We need the roof of a small racing quadcopter's cage, 5,000 a year, tying together three M2 standoffs at (9, -38.5), (-9, -38.5) and (0, 37) mm from the craft's centre, with y towards the tail. A 20 g video transmitter that sheds 6 W hangs under it on four M2 screws on a 20 mm square about the centre, and two camera side plates push tabs of 1.5 x 4.5 mm up into it at x = ±7.75, y = -32.3, the long side along y. The 13.5 mm lens pivots at y = -32.3, 11.5 mm below the roof, reaches 11 mm forward and must tilt 35 degrees up, while an aerial's 1.4 mm coax, whose plug needs a 5.5 mm opening, has to pass through ahead of the tail standoff.

The roof carries little in flight but takes knocks when the craft lands on its back, so I use 1.5 mm 7075-T6 sheet, routed, tumbled and anodised. A straight front edge would stop the lens at about 33 degrees. I notch it back to y = -35 at the middle and leave a lobe on each side for the front standoffs.

The transmitter needs air, so the middle is opened with slots 2 to 2.5 mm wide, and the outline draws in to 9.3 mm from the centreline between the transmitter's screws. Beside those screws it widens to 12.2 mm, which leaves 1.1 mm outside the 2.2 mm holes. The tab slots have 0.08 mm of play, and their corners are relieved by 1.1 mm circles, because a round cutter can't leave them square.

A keyhole takes the coax: the plug drops through its 5.5 mm end, and the cable slides back along a 2.3 mm slot. The upper outside edge is broken by 0.25 mm.

The part in FreeCAD (millimetres):

```python
"""Top plate."""

import FreeCAD as App
import Part
from FreeCAD import Vector

M2_CLEAR = 2.2
PLATE_T = 1.5
EDGE_BREAK = 0.25
POST_X, NOSE_Y, TAIL_Y = 9, -38.5, 37
POSTS = [(POST_X, NOSE_Y), (-POST_X, NOSE_Y), (0, TAIL_Y)]
NOSE_LOBE = [(7, -41), (11, -41), (11.5, -37.5), (10, -35.5), (10, -28)]
TOP_OUTLINE = [(0, -35), (5.5, -37), *NOSE_LOBE, (7.7, -25.5), (7.7, -17.5), (12.2, -12.5), (12.2, -8.5), (9.3, -5.5),
               (9.3, 5.5), (12.2, 8.5), (12.2, 12.5), (8.3, 16), (7.4, 21), (5.2, 23.5), (2.2, 39.5)]
TOP_R, SLOT_W = 1.5, 2
CROSS_SLOTS = [(-14.3, 13), (-19.8, 7), (-25.3, 10)]  # y, length
LONG_SLOT, LONG_SLOT_X = (13, 2.5), 4.2
SLANT_SLOT_AT, SLANT_SLOT_L, SLANT = (5.5, 13.8), 9.5, 107
KEYHOLE_D, KEYHOLE_Y, KEYHOLE_W, KEYHOLE_END = 5.5, 22.5, 2.3, 34.5
PIVOT_Y = -32.3
TAB_L, TAB_PLAY, RELIEF_D, RELIEF_IN = 4.5, 0.08, 1.1, (0.3, 0.45)
CAMERA_W = 14
SIDE_X = (CAMERA_W + PLATE_T) / 2
VTX_HOLES = 20


def left_and_right(half):
    return half + [(-x, y) for x, y in reversed(half) if x]


def hole(x, y, diameter):
    return Part.makeCylinder(diameter / 2, PLATE_T, Vector(x, y, 0))


def slot(x, y, length, width, angle=0):
    """Round-ended slot centred on x, y; length is overall."""
    r = width / 2
    c = length / 2 - r
    outline = Part.Wire([
        Part.LineSegment(Vector(-c, -r, 0), Vector(c, -r, 0)).toShape(),
        Part.Arc(Vector(c, -r, 0), Vector(c + r, 0, 0), Vector(c, r, 0)).toShape(),
        Part.LineSegment(Vector(c, r, 0), Vector(-c, r, 0)).toShape(),
        Part.Arc(Vector(-c, r, 0), Vector(-c - r, 0, 0), Vector(-c, -r, 0)).toShape(),
    ])
    solid = Part.Face(outline).extrude(Vector(0, 0, PLATE_T))
    solid.Placement = App.Placement(Vector(x, y, 0), App.Rotation(Vector(0, 0, 1), angle))
    return solid


def tab_slot(x, y):
    """Slot for a side plate's tab, with relieved corners."""
    width, length = PLATE_T + TAB_PLAY, TAB_L + TAB_PLAY
    dx, dy = width / 2 - RELIEF_IN[0], length / 2 - RELIEF_IN[1]
    box = Part.makeBox(width, length, PLATE_T, Vector(x - width / 2, y - length / 2, 0))
    reliefs = [hole(x + i * dx, y + j * dy, RELIEF_D) for i in (-1, 1) for j in (-1, 1)]
    return box.multiFuse(reliefs)


points = [Vector(x, y, 0) for x, y in left_and_right(TOP_OUTLINE)]
plate = Part.Face(Part.makePolygon(points + points[:1])).extrude(Vector(0, 0, PLATE_T))
plate = plate.makeFillet(TOP_R, [e for e in plate.Edges if e.BoundBox.ZLength > PLATE_T / 2])
plate = plate.makeChamfer(EDGE_BREAK, [e for e in plate.Edges if e.BoundBox.ZMin > PLATE_T / 2])

for side in (1, -1):
    plate = plate.cut(slot(side * SLANT_SLOT_AT[0], SLANT_SLOT_AT[1], SLANT_SLOT_L, SLOT_W, side * SLANT))
for x in (LONG_SLOT_X, -LONG_SLOT_X):
    plate = plate.cut(slot(x, 0, *LONG_SLOT, 90))
for y, length in CROSS_SLOTS:
    plate = plate.cut(slot(0, y, length, SLOT_W))

# passes the antenna's plug and coax
plate = plate.cut(hole(0, KEYHOLE_Y, KEYHOLE_D))
plate = plate.cut(slot(0, (KEYHOLE_Y + KEYHOLE_END) / 2, KEYHOLE_END - KEYHOLE_Y, KEYHOLE_W, 90))

for x in (SIDE_X, -SIDE_X):
    plate = plate.cut(tab_slot(x, PIVOT_Y))

for x, y in POSTS + [(x * VTX_HOLES / 2, y * VTX_HOLES / 2) for x in (-1, 1) for y in (-1, 1)]:
    plate = plate.cut(hole(x, y, M2_CLEAR))

result = plate.removeSplitter()
Part.show(result)
```
